Between the cabinet and the first roller deck stands a low wall with a tall partition on it. At each end the wall needs a support on the inside of the vehicle's side plate. Sixty a year, the same piece left and right.

Distances run rearward from the cabinet's rear wall, heights from the floor. The side plate has 9 mm holes at (31.2, 618), (31.2, 592) and (73.2, 597); screws come from outside. The wall's top plate spans 18 to 96.7 mm and its underside is at 650 mm. A 62 mm long lug, centred at 58.2 mm, sits on the support's inner face with its top also at 650 mm, to take the hold-down screws. Cables climb in the first 18 mm.

A stack leaning on the partition puts 250 N per side at 2,005 mm height, fore or aft.

The leaning stack is small in force but high up. About the screws' centre at 602 mm it makes 250 × 1.403 = 351 N m, and this piece must pass that to the side plate.

I use a flat plate of 7.94 mm S235, laser-cut, with three tapped M8 holes so that the screws need no nuts inside the wall. The furthest screw is 28.5 mm from their centre and takes 351,000 × 28.5 / 1,556 = 6.4 kN in shear. An M8 screw bears that, though the joint may first slip by the play in the 9 mm holes. The close spacing of the holes makes this force high.

The plate runs from 18 to 96.7 mm, like the wall's top, and leaves the cable gap free. Its upper edge at 650 mm is a ledge for the top plate and lines up with the lug. It goes down to 495 mm, well below the lowest screw. The lug is welded on before both are coated.

CAD program (FreeCAD, mm):

```python
"""Front wall cheek. y runs rearward, with the rear face of the cabinet's rear wall at y = 830.76; z is the height from the floor, and x = 0 the middle of the plate's thickness."""

import FreeCAD as App
import Part
from FreeCAD import Vector

T5 = 4.76
T8 = 7.94
WALL_TOP = 658
BATTERY_TO = 826
DIVIDER_Y, BAY_PITCH, BAY_HALF = 2040, 1170, 445
BAYS = {"front": DIVIDER_Y - BAY_PITCH / 2}
WALL_HALF = 57.5
BASE_HALF = BAY_PITCH / 2 - BAY_HALF
LEDGE = BASE_HALF - WALL_HALF
FRONT_FACE = BAYS["front"] - BAY_HALF - LEDGE
HOUSING_SCREWS = {"front wall": [(862, 618), (862, 592), (904, 597)]}

front = BATTERY_TO + T5 + 18

cheek = Part.makeBox(T8, FRONT_FACE - front, WALL_TOP - T8 - 495, Vector(-T8 / 2, front, 495))

# Rounded lower corners
for y, r in [(front, 4), (FRONT_FACE, 2)]:
    corner = [e for e in cheek.Edges if e.CenterOfMass.distanceToPoint(Vector(0, y, 495)) < 0.01]
    cheek = cheek.makeFillet(r, corner)

# Screw holes through the thickness
for y, z in HOUSING_SCREWS["front wall"]:
    cheek = cheek.cut(Part.makeCylinder(8 / 2, T8 + 2, Vector(-T8 / 2 - 1, y, z), Vector(1, 0, 0)))

result = cheek
Part.show(result)
```
